Under this lid lies an oval window of 35 × 20 mm in a prosthetic forearm, through which a technician lays the slack of the leads. With the window's centre on the shell's surface as datum, the shell has a radius of about 27 mm; a ledge lies 1.2 mm below the surface, a trim ring round it leaves an oval opening of 53.2 × 24.2 mm and stands 1.1 mm proud, and pilot holes for two countersunk 2 mm thread-forming screws are 21.5 mm either side along the forearm, where a rib makes the ledge 4 mm thick. Sleeves, sunlight, splashes and knocks reach it, and 500 are made a year.

ASA bears sunlight and knocks, and a simple two-part mould suits a lid that draws straight off the forearm. Its edge would drag in the mould if it stood straight, so it has at least 1° of draft, which sets the top of the edge 0.05 mm in from its foot all round.

The outline is an oval of 52.6 × 23.7 mm, which leaves 0.25 mm to the ring at the foot of the long sides and, with the draft, up to 0.4 mm at the top of the elbow end, 7 mm higher. Both faces follow the forearm's curve: the lower one rests on the ledge, the upper one stands 1.3 mm above the shell, 0.2 mm over the ring.

That makes the lid 2.5 mm thick, enough to sink the screw heads 0.35 to 0.5 mm below its face and still leave about 0.9 mm of plastic under each countersink. Sleeves then can't catch on them. The screws lie 4 mm beyond the window's ends, where there is ledge to bite into.

Grease keeps splashes out. If the lid lay dry on the ledge, with 0.25 to 0.4 mm open all round, water could creep under it to the leads. So a 1 mm bead of silicone grease goes on the ledge, round the window and inside the screws, where the lid covers at least 1.85 mm of ledge. A dab goes on each screw's thread, as the pilot holes run right through the rib. Both must be renewed whenever the lid comes off.

The part in FreeCAD (millimetres):

```python
"""Hatch. X runs along the forearm's axis toward the hand, Z out through the lid; the window's centre on the shell's surface is at (-75, 0, 27.2)."""

import FreeCAD as App
import Part
from FreeCAD import Vector

SHELL_LINE = [(-21, 24.1), (-40, 25.4), (-62, 26.6), (-85, 27.7), (-104, 29.2), (-120, 31), (-138, 33.1), (-162, 35.8), (-190, 37.8), (-215, 38.5), (-236, 38.9)]
HATCH_X, HATCH_SIZE, HATCH_RIM, HATCH_FLOOR, HATCH_RISE, HATCH_SCREW = -75, (58, 29), 2.4, 1.2, (1.1, 1.3), 21.5
HATCH_GAP = 0.25
HATCH_FOOT, HATCH_DRAFT = 23, 0.019  # the height at which the edge has its full size; its slope, which is at least 1 degree all round


def oval(x, y, z, a, b):
    return Part.Wire(Part.Ellipse(Vector(x, y, z), a, b).toShape())


def hole(x, z, d, depth, countersink):
    """A countersunk hole down from z, with room for the screw's head above it."""
    r, head = d / 2, countersink / 2
    steps = [(0, z - depth), (r, z - depth), (r, z - (head - r)), (head, z), (head, z + 2), (0, z + 2), (0, z - depth)]
    profile = Part.Face(Part.makePolygon([Vector(x + px, 0, pz) for px, pz in steps]))
    return profile.revolve(Vector(x, 0, 0), Vector(0, 0, 1), 360)


def forearm_body(inset=0.0):
    """The forearm, less an inset; a body that is inset or grown runs past both ends."""
    line = [Vector(x + abs(inset) * ((k == 0) - (k == len(SHELL_LINE) - 1)), r - inset, 0) for k, (x, r) in enumerate(SHELL_LINE)]
    curve = Part.BSplineCurve()
    curve.interpolate(line)
    sides = Part.makePolygon([line[-1], Vector(line[-1].x, 0, 0), Vector(line[0].x, 0, 0), line[0]])
    profile = Part.Face(Part.Wire([curve.toShape()] + sides.Edges))
    return profile.revolve(Vector(0, 0, 0), Vector(1, 0, 0), 360)


def shell_radius(x):
    return next(r0 + (r1 - r0) * (x - x0) / (x1 - x0) for (x0, r0), (x1, r1) in zip(SHELL_LINE, SHELL_LINE[1:]) if x >= x1)


def hatch_plan(z, less=0.0):
    return oval(HATCH_X, 0, z, HATCH_SIZE[0] / 2 - less, HATCH_SIZE[1] / 2 - less)


part = Part.makeLoft([hatch_plan(z, HATCH_RIM + HATCH_GAP + (z - HATCH_FOOT) * HATCH_DRAFT) for z in (15, 40)], True)
part = part.common(forearm_body(-HATCH_RISE[1]))
part = part.cut(forearm_body(HATCH_FLOOR - 0.01))  # this face is bedded in silicone grease
for x in (HATCH_X - HATCH_SCREW, HATCH_X + HATCH_SCREW):
    z = shell_radius(x) + HATCH_RISE[1] - 0.45
    part = part.cut(hole(x, z, 2.2, 4, countersink=4.5))

result = part
Part.show(result)
```
